- Turns a small diode into a round, evenly lit spot that cameras can track from above and from the side.
- Datum: the globe's centre.
- It should look round from every side and be at least 15 mm across.
- Mast: a 5 mm rod from below that ends 1 mm under the centre.
- Diode: 3 mm across and 4.3 mm long in front of a flange 3.8 mm across and 1 mm thick. It lies square to the mast and points at the centre, with the flange's front 8.2 mm from it. Its legs bend down behind, to wires that climb the mast.
- Load: its own weight, on a mast that sways as the robot walks. Indoor use.
- Four a year.

The material has to scatter light, and white PA12 does so through its whole depth. Powder printing makes the ball and both holes in one step, without supports to mark the surface, and needs no mould for four pieces.

The ball is 17 mm across. A 5.2 mm socket rises 7.5 mm into it from below, long enough to hold the mast straight while the glue sets.

The diode's hole is 3.2 mm wide and 4.7 mm deep, 0.4 mm longer than the diode's body. A shallow cut makes a flat about 4.5 mm across at 8.2 mm from the centre, on which the 3.8 mm flange seats. The hole stops 0.9 mm short of the mast's socket, so the two do not meet. The mast still shades part of the light below, and how even the spot looks has to be tried with the cameras.

The part in build123d (millimetres):

```python
"""Globe."""

from build123d import *

BASE = (Align.CENTER, Align.CENTER, Align.MIN)
TOP = (Align.CENTER, Align.CENTER, Align.MAX)
BELLY_T = 2
MAST_L = 160
GLOBE_D, GLOBE_Z, SOCKET_D, LAMP_D, LAMP_SEAT = 17, 163, 5.2, 3, 8.2


def facing(at, axis, x_dir=None):
    return (Plane(at, x_dir, axis) if x_dir else Plane(at, z_dir=axis)).location


with BuildPart() as globe:
    Sphere(GLOBE_D / 2)
    with Locations((0, 0, BELLY_T + MAST_L - GLOBE_Z)):
        Cylinder(SOCKET_D / 2, GLOBE_D, align=TOP, mode=Mode.SUBTRACT)
    with Locations(facing((-LAMP_SEAT, 0, 0), (1, 0, 0))):
        Cylinder(LAMP_D / 2 + 0.1, 4.7, align=BASE, mode=Mode.SUBTRACT)
        Cylinder(LAMP_D, 1, align=TOP, mode=Mode.SUBTRACT)

result = globe.part
```
